- Carries one rear motor of a quadcopter. Datum: the motor's axis, with distances measured back along the arm.
- Motor foot: four M3 screws on a 19 mm circle, at 45° to the arm. A screw head, 5.7 mm across, turns with the shaft and hangs 0.65 mm below the arm's top face.
- Two plates, 6 mm apart, clamp the arm from 135.3 mm inward, with M3 screws at 141 and 157.5 mm and 2.5 mm dowels at 147 and 163.5 mm.
- The arm meets its opposite number on the craft's centre plane, 124 mm sideways from the motor; the arm lies 43° off the cross line.
- Three motor leads lie on top in a 9 mm wide channel.
- Load: 25 N upward at the motor.
- One spare must serve left and right. 2,000 a year.

This is a cantilever, so the root decides it. The plates fix the thickness at 6 mm. I make the arm 11.5 mm wide, which also seats the lead channel, and rout it from 7075-T6.

Three pockets from below leave a 1 mm top skin. They narrow from 7.2 to 6.2 to 4.6 mm toward the root, as the moment grows. At the end of the last pocket, 131 mm out, the stress is 25 x 131/46 = 71 MPa against a yield near 500.

The outline is symmetrical about the arm's length, and the root is a wedge. Whichever side the arm is fitted on, one face of the wedge lies on the centre plane, 0.05 mm short of it. The dowel holes are 2.54 mm, a slip fit, so the arm lifts off once the screws are out. An 8 mm hole under the motor clears the turning screw head.

CAD program (CadQuery, mm):

```python
"""Rear arm."""

import math
import cadquery as cq

ARM_T = 6
M3_HOLE = 3.2
DOWEL_SLIP = 2.54
SKIN, POCKET_R = 1, 2.2
REAR_MOTOR, REAR_SWEEP = (124, 104), 43
ARM_W = 11.5
MOTOR_PCD = 19  # motor foot: four M3 on a 19 mm circle
ARM_VENT_D, ARM_TIP_HOLE = 8, 15
ARM_BAYS, ARM_BAYS_FROM, ARM_RIB = (7.2, 6.2, 4.6), 12, 2  # the pockets narrow toward the root, where the moment grows
ROOT_GAP = 0.05  # from the centre line to each butting root
REAR_EAR = 135.3
REAR_BOLTS, REAR_DOWELS = (141, 157.5), (147, 163.5)


def outline(points, height):
    """A closed outline through points (x, y, corner radius), extruded to height."""
    body = cq.Workplane("XY").polyline([(x, y) for x, y, _ in points]).close().extrude(height)
    for x, y, r in sorted(points, key=lambda p: p[2]):
        body = body.edges(cq.selectors.NearestToPointSelector((x, y, height / 2))).fillet(r)
    return body


def arm_pockets(ear, depth):
    step = (ear - ARM_RIB - ARM_BAYS_FROM) / len(ARM_BAYS)
    length = step - ARM_RIB
    pockets = cq.Workplane("XY")
    for k, width in enumerate(ARM_BAYS):
        pocket = (
            cq.Workplane("XY")
            .center(-(ARM_BAYS_FROM + k * step + length / 2), 0)
            .rect(length, width)
            .extrude(depth)
            .edges("|Z")
            .fillet(POCKET_R)
        )
        pockets = pockets.add(pocket)
    return pockets


motor = REAR_MOTOR
sweep = REAR_SWEEP
ear = REAR_EAR
bolts = REAR_BOLTS
dowels = REAR_DOWELS

tip = (motor[0] - ROOT_GAP) / math.cos(math.radians(sweep))
root = [(-tip, 0, 1), (ARM_W / 2 * math.tan(math.radians(abs(sweep))) - tip, ARM_W / 2, 2)]
side = root + [(-14, ARM_W / 2, 5), (-7.4, 10.1, 3), (0, 8.4, 6), (7.4, 10.1, 3), (12, 5.6, 4), (22, 2.6, 2.5)]

part = outline(side + [(x, -y, r) for x, y, r in reversed(side) if y], ARM_T)
for pocket in arm_pockets(ear, ARM_T - SKIN).vals():
    part = part.cut(cq.Workplane(obj=pocket))

result = (
    part.faces(">Z")
    .workplane(origin=(0, 0, ARM_T))
    .pushPoints([(0, 0)])
    .hole(ARM_VENT_D)
    .polarArray(MOTOR_PCD / 2, 45, 360, 4)
    .hole(M3_HOLE)
    .pushPoints([(ARM_TIP_HOLE, 0)] + [(-back, 0) for back in bolts])
    .hole(M3_HOLE)
    .pushPoints([(-back, 0) for back in dowels])
    .hole(DOWEL_SLIP)
)
```
